- Passes torque from a gear to a robot's arm shaft and lets the gear slip at about 18 N m, above the motor's 15 N m peak.
- Datum: the hub's inner end.
- Shaft: 12 mm, with a 4 mm cross hole at 4 mm.
- Magnet ring, bore 17 mm, from 8 to 12.5 mm. Ball bearing 17 × 26 × 5 mm, from 14 to 19 mm.
- Steel gear, 10 mm wide, from 23.3 to 33.3 mm. Its bore is a cone of 15 degrees half angle, 28 mm across at the inner face, narrowing outward.
- Outside the gear: a 3 mm pressure plate that must turn with the hub, three disc springs (bore 16.3 mm, 6.4 mm in all) and an M16 × 1 nut 4 mm high.
- Spring force: 2,400 N, at most 3,900 N.
- Room: ends before 48.5 mm.
- Greased; slips rarely, then hard. 300 a year.

Steel must slide on this part under load without seizing, so the whole hub is phosphor bronze, turned from bar.

With a greased friction of 0.12, the cone gives 0.12 × 2,400 N × 12.7 mm / sin 15° = 14.1 N m. The pressure plate's face adds about 3.9 N m, which makes 18 N m. The cone starts 0.4 mm before the gear and stops 0.4 mm short of its outer face, so the gear can settle as it wears.

Beyond the cone the barrel is 16 mm, threaded, with two flats 14.2 mm apart. They key the pressure plate, so a slipping gear does not drag springs and nut round. The wall at the flats is only 1.1 mm, but 3,900 N over about 57 mm² is 69 MPa.

The inner end is one 17 mm seat for magnet ring and bearing, up to a shoulder at 19 mm. A 4 mm cross pin carries 18 N m at 119 MPa in shear.

The model, in build123d:

```python
"""Clutch hub."""

from math import acos, radians, sin, tan
from build123d import *

small_bearing = (17, 26, 5)
press = 0.01
slip = 0.03
cone_r, cone_angle, cone_spare = 14, 15, 0.4  # the gear sits on this greased bronze cone
clutch_l = 47.5
clutch_d = 16
clutch_flats = 14.2
clutch_shoulder = 19
clutch_neck_d = 19.8
clutch_gear_at = 23.3
clutch_gear_w = 10
pin_at = 4
pin_d = 4
shaft_d = 12
DOWN = (Align.CENTER, Align.CENTER, Align.MAX)
sides = (-1, 1)


def facing(origin, normal, x_dir=None):
    return Plane(origin=origin, x_dir=x_dir, z_dir=normal).location


def hole(d, depth):
    Cylinder(d / 2, depth, align=DOWN, mode=Mode.SUBTRACT)


def block(x, y, z, mode=Mode.ADD):
    with Locations((sum(x) / 2, sum(y) / 2, sum(z) / 2)):
        Box(abs(x[1] - x[0]), abs(y[1] - y[0]), abs(z[1] - z[0]), mode=mode)


def outline(points):
    """A face through corners (x, y) or (x, y, radius)."""
    stops = []
    for before, (x, y, *r), after in zip(points[-1:] + points, points, points[1:] + points[:1]):
        here = Vector(x, y)
        a, b = (Vector(*before[:2]) - here).normalized(), (Vector(*after[:2]) - here).normalized()
        half = acos(a.dot(b)) / 2
        stops.append([here + a * (r[0] / tan(half)), here + (a + b).normalized() * (r[0] / sin(half) - r[0]), here + b * (r[0] / tan(half))] if r else [here])
    edges = [Edge.make_three_point_arc(*s) for s in stops if len(s) == 3]
    edges += [Edge.make_line(s[-1], t[0]) for s, t in zip(stops, stops[1:] + stops[:1]) if (s[-1] - t[0]).length > 1e-6]
    face = Face(Wire(edges))
    return face if face.normal_at().Z > 0 else -face


def turned(profile):
    with BuildPart() as part:
        revolve(Plane.XZ * outline(profile), Axis.Z)
    return part.part


small_r = (small_bearing[0] + press) / 2


def on_cone(depth, at=0):
    """The point of a clutch's cone that lies so deep in its gear, whose wide face is at a station."""
    return cone_r - depth * tan(radians(cone_angle)), at + depth


def clutch_cone(width, at=0):
    """The cone stands out of the gear's wide face, and stops short of the other, which leaves room for wear."""
    return [on_cone(-cone_spare, at), on_cone(width - cone_spare, at)]


clutch_seat = clutch_cone(clutch_gear_w, clutch_gear_at)
clutch_neck = [(small_r - 0.4, 0), (small_r, 0.4), (small_r, clutch_shoulder), (clutch_neck_d / 2, clutch_shoulder), (clutch_neck_d / 2, clutch_shoulder + 1), (clutch_seat[0][0], clutch_seat[0][1] - 0.6)]
clutch_barrel = [*clutch_seat, (clutch_d / 2 - 0.02, clutch_seat[1][1]), (clutch_d / 2 - 0.02, clutch_l - 0.7), (clutch_d / 2 - 0.72, clutch_l)]
clutch_bore = [(shaft_d / 2 + 0.4, clutch_l), (shaft_d / 2, clutch_l - 0.4), (shaft_d / 2, 0.4), (shaft_d / 2 + 0.4, 0)]

with BuildPart() as hub:
    add(turned(clutch_neck + clutch_barrel + clutch_bore))
    for s in sides:
        block((s * clutch_flats / 2, s * clutch_d), (-clutch_d, clutch_d), (clutch_seat[1][1], clutch_l), Mode.SUBTRACT)
    with Locations(facing((0, clutch_d, pin_at), (0, 1, 0))):
        hole(pin_d + slip, 2 * clutch_d)

result = hub.part
```
